We need 50,000 pieces a year to join a switch's plastic lever to its steel drive tube. The datum is where the tube's axis meets its cut end.

- Tube: 22 mm bore, cut 11° off square, longest at the top. With this part inside, a press forms its last 18 mm into four hollows, 7.3 mm from the axis inside, at top, bottom, front and rear. It also drives a 4.9 mm dimple into the rear hollow, 11 mm from the datum, to 5.9 mm from the axis.
- Lever: its hub lies parallel to the cut, 2 mm out. Its slot is 11.3 × 22.3 mm and 7.4 mm deep, centred 1.5 mm below the screw axis, which leaves the datum square to the cut.
- An M6 screw enters 10.9 mm and clamps a 9 mm steel spacer, whose inner end is 9.4 mm from the cut.
- The lever passes 21 Nm and fits one way only.

Sintered steel suits this shape: at 50,000 a year the press tools pay, and they form shank, flange and key without milling. All pressed walls run along the tube's axis, so the part leaves the die, and the punches make the slanted faces.

The key's top and bottom therefore lean 11° in the lever's slot. At 20 mm high it takes up 20/cos 11° + 7.4 × tan 11° = 21.8 mm of the 22.3 mm. Its flat sides, 11 mm apart, carry the 21 Nm and leave 2.5 mm of steel on each side of the M6 thread. It sits 1.5 mm below the screw, so the lever goes on one way only. The key meets the spacer, so the screw clamps steel and not plastic.

The shank's lobes reach 10.85 mm, to slip into the round bore; its hollows back the tube as the flutes are pressed. A drilled 5 mm hole takes the dimple. The 30 mm flange stops the tube's end and seats the hub.

CAD program (OpenSCAD, mm):

```openscad
// Plug.

$fn = 96;

FIT = 0.3;
TUBE_D = 26;
TUBE_WALL = 2;
FLUTES = [13.5, 5.5, 4];  // reach of the lobes, their radius, radius of the hollows
PLUG_L = 18;
// behind, the tube is dimpled into a hole of the plug
DIMPLE_D = 5;
DIMPLE_X = 11;
DIMPLE_Y = 5.8;
SPLAY = 11;
FLANGE_D = 30;
FLANGE_T = 2;
KEY_W = 11;
KEY_H = 20;
KEY_R = 1.5;
KEY_L = 7.4;
KEY_Z = -1.5;  // off the screw's axis, so that the lever is fixed one way only
SCREW_D = 6;
THREAD_L = 13;
PILOT_D = 5;
PILOT_L = 16;
eps = 0.01;

function polar(r, angle) = r * [cos(angle), sin(angle)];

// Extrudes an outline of y and z along the shaft, both ways.
module along_shaft() {
    rotate([90, 0, 90])
        linear_extrude(2 * PLUG_L, center = true)
            children();
}

// Stands z square to the tube's mitre.
module on_mitre(z = 0) {
    rotate([0, 90 + SPLAY, 0])
        translate([0, 0, z])
            children();
}

// All that lies between two planes parallel to the mitre.
module slab(low, high) {
    on_mitre(low) cylinder(d = 3 * FLANGE_D, h = high - low);
}

// Four round lobes with round hollows between them.
module clover(reach, lobe, hollow, inset = 0, turn = 0) {
    side = (reach - lobe) * sin(45);
    out = side + sqrt(pow(lobe + hollow, 2) - side * side);
    centre = [reach - lobe, 0];
    to_hollow = polar(out, 45) - centre;
    a = atan2(to_hollow.y, to_hollow.x);  // where lobe and hollow touch
    steps = 48;
    rotate(turn)
        polygon([
            for (quarter = [0:3])
                let (t = 90 * quarter)
                    each concat(
                        [for (i = [0:steps])
                            polar(reach - lobe, t)
                            + polar(lobe - inset, t - a + 2 * a * i / steps)],
                        [for (i = [1:steps - 1])
                            polar(out, t + 45)
                            + polar(hollow + inset, t + 180 + a + (90 - 2 * a) * i / steps)]
                    )
        ]);
}

// It slips into the round tube, whose flutes are then pressed home.
module shank_outline() {
    intersection() {
        clover(FLUTES[0], FLUTES[1], FLUTES[2], TUBE_WALL, 45);
        circle((TUBE_D - FIT) / 2 - TUBE_WALL);
    }
}

module key_outline() {
    translate([0, KEY_Z - (FLANGE_T + KEY_L / 2) * sin(SPLAY)])
        offset(KEY_R)
            square([KEY_W - 2 * KEY_R, KEY_H - 2 * KEY_R], center = true);
}

// From the tube's mitre: the flange and the lever's flat key toward +x, the fluted shank toward -x.
module plug_compact() {
    intersection() {
        along_shaft() circle(d = FLANGE_D);
        slab(0, FLANGE_T);
    }
    intersection() {
        along_shaft() shank_outline();
        slab(-2 * PLUG_L, FLANGE_T / 2);
    }
    intersection() {
        along_shaft() key_outline();
        slab(FLANGE_T / 2, FLANGE_T + KEY_L);
    }
}

difference() {
    plug_compact();

    // tapped M6
    on_mitre(FLANGE_T + KEY_L) {
        translate([0, 0, -THREAD_L]) cylinder(d = SCREW_D, h = THREAD_L + 1);
        translate([0, 0, -PILOT_L]) cylinder(d = PILOT_D, h = PILOT_L - THREAD_L + eps);
    }

    translate([-DIMPLE_X, DIMPLE_Y, 0])
        rotate([-90, 0, 0])
            cylinder(d = DIMPLE_D, h = TUBE_D);
}
```
